Pilots set a flap's throw by moving the pushrod along the servo arm. This one-sided arm gives them the choice.
- Pushrod: 1.5 mm wire. Radii from 8 mm or less to 18 mm or more, in steps of 4 mm at most.
- Output: 0.81 N m at stall, with the wire in any hole.
- It fits a splined shaft of 25 teeth, module 0.18, 20°, profile shift 0.2, 4.92 mm over the tips, which stands 3.3 mm above the servo case. There must be no play on the spline and no contact with the case.
- An M2.5 x 4 screw, head 5 mm, holds it on.
- Supplied with every servo: 4,000 a year.

Five 1.6 mm holes, from 6.8 to 20.4 mm in steps of 3.4 mm, cover the range. Closer steps would leave less plastic between the holes.

The bending moment grows towards the shaft, so the plate does too: from 3.6 mm wide at the tip to 7.2 mm at the root, all 2.2 mm thick. A stall on the outer hole bends it with about 42 MPa near the hub. On the inner hole the wire pushes with 0.81 / 0.0068 = 119 N, or 36 MPa on the hole's wall. Both suit PA6-GF30, injection moulded with the parting on the flat face.

The socket is 3 mm deep, which holds the hub 0.3 mm off the case. Its grooves narrow by 0.025 mm towards the bottom, and 0.05 mm of relief at tips and roots makes the spline bear on its flanks only. Tightening the screw therefore takes up the play.

The model, in CadQuery:

```python
"""Single arm, upside down: its flat outer face lies on z = 0, and the socket opens toward +z, where the servo case is."""

import math
import cadquery as cq

LEAD_IN = 0.2
BACKLASH = 0.006  # default thinning of a tooth; the socket sets its own
SPLINE = (0.18, 25, 0.2, 20)
SPLINE_D = 4.92
ARM_HUB_D, ARM_HUB_H, ARM_SOCKET, ARM_T, ARM_DRAFT, ARM_FILLET = 6.8, 4.4, 3, 2.2, 1, 0.5
ARM_GRIP = 0.025  # the socket's grooves narrow from the teeth's size by so much: it starts by hand and the screw draws it tight
ARM_RELIEF, ARM_RECESS_D, ARM_RECESS = 0.05, 5.2, 0.3  # the spline bears on its flanks only; seat of the screw's head
SINGLE_HOLES, SINGLE_HOLE_D, SINGLE_TIP_D, SINGLE_ROOT_D = [6.8 + 3.4 * i for i in range(5)], 1.6, 3.6, 7.2
ARM_SCREW_CLEAR = 2.7


def polar(r, angle):
    return r * math.cos(angle), r * math.sin(angle)


def half_tooth(gear, r, thin=BACKLASH):
    """Half the angle that an involute tooth spans at radius r."""
    module, teeth, shift, angle = gear
    alpha = math.radians(angle)
    roll = math.acos(min(module * teeth / 2 * math.cos(alpha) / r, 1))
    return (math.pi / 2 + 2 * shift * math.tan(alpha) - thin / module) / teeth + math.tan(alpha) - alpha - math.tan(roll) + roll


def toothed(gear, outside, thin=BACKLASH, relief=0):
    """A spur gear's outline with round roots and a tooth on +x."""
    module, teeth, shift, angle = gear
    tip, root = outside / 2 + relief, module * (teeth / 2 - 1.25 + shift) + relief
    start = max(module * teeth / 2 * math.cos(math.radians(angle)), root + 0.25 * module)
    radii, pitch = [start + (tip - start) * f for f in (0, 0.2, 0.55, 1)], math.tau / teeth
    outline = cq.Workplane("XY").moveTo(*polar(start, -half_tooth(gear, start, thin)))
    for k in range(teeth):
        rising = [polar(r, k * pitch - half_tooth(gear, r, thin)) for r in radii]
        falling = [polar(r, k * pitch + half_tooth(gear, r, thin)) for r in reversed(radii)]
        outline = (
            outline.spline(rising[1:], includeCurrent=True)
            .threePointArc(polar(tip, k * pitch), falling[0])
            .spline(falling[1:], includeCurrent=True)
            .threePointArc(polar(root, (k + 0.5) * pitch), polar(start, (k + 1) * pitch - half_tooth(gear, start, thin)))
        )
    return outline.close()


tip = SINGLE_HOLES[-1]
end_d = SINGLE_TIP_D
root_d = SINGLE_ROOT_D
holes = SINGLE_HOLES
hole_d = SINGLE_HOLE_D

lean = math.acos((root_d - end_d) / 2 / tip)
(a, b), (c, d) = polar(root_d / 2, lean), polar(end_d / 2, lean)
plate = (
    cq.Workplane("XY")
    .moveTo(a, -b)
    .lineTo(tip + c, -d)
    .threePointArc((tip + end_d / 2, 0), (tip + c, d))
    .lineTo(a, b)
    .threePointArc((-root_d / 2, 0), (a, -b))
    .close()
    .extrude(ARM_T + ARM_FILLET)
)

# the plate's face blends into the hub
face = (
    cq.Workplane("XZ")
    .moveTo(ARM_HUB_D / 2 + ARM_FILLET, ARM_T)
    .lineTo(ARM_HUB_D / 2 + 2 * tip, ARM_T)
    .lineTo(ARM_HUB_D / 2 + 2 * tip, ARM_T + ARM_HUB_H)
    .lineTo(ARM_HUB_D / 2, ARM_T + ARM_HUB_H)
    .lineTo(ARM_HUB_D / 2, ARM_T + ARM_FILLET)
    .tangentArcPoint((ARM_FILLET, -ARM_FILLET))
    .close()
    .revolve(360, (0, 0), (0, 1))
)

hub = cq.Solid.makeCone(ARM_HUB_D / 2 + ARM_HUB_H * math.tan(math.radians(ARM_DRAFT)), ARM_HUB_D / 2, ARM_HUB_H)

socket = cq.Solid.makeLoft(
    [
        toothed(SPLINE, SPLINE_D, grip, ARM_RELIEF).translate((0, 0, ARM_HUB_H - depth)).val()
        for depth, grip in ((ARM_SOCKET, ARM_GRIP), (0, 0))
    ],
    True,
)

lead_in = cq.Solid.makeCone(
    SPLINE_D / 2 - 3 * LEAD_IN, SPLINE_D / 2 + LEAD_IN, 4 * LEAD_IN, pnt=cq.Vector(0, 0, ARM_HUB_H - 4 * LEAD_IN)
)

result = (
    plate.cut(face)
    .union(cq.Workplane(obj=hub))
    .cut(cq.Workplane(obj=socket))
    .cut(cq.Workplane(obj=lead_in))
    .cut(cq.Workplane("XY").circle(ARM_RECESS_D / 2).extrude(ARM_RECESS))
    .cut(cq.Workplane("XY").circle(ARM_SCREW_CLEAR / 2).extrude(ARM_HUB_H))
    .cut(cq.Workplane("XY").pushPoints([(x, 0) for x in holes]).circle(hole_d / 2).extrude(ARM_HUB_H))
)
```
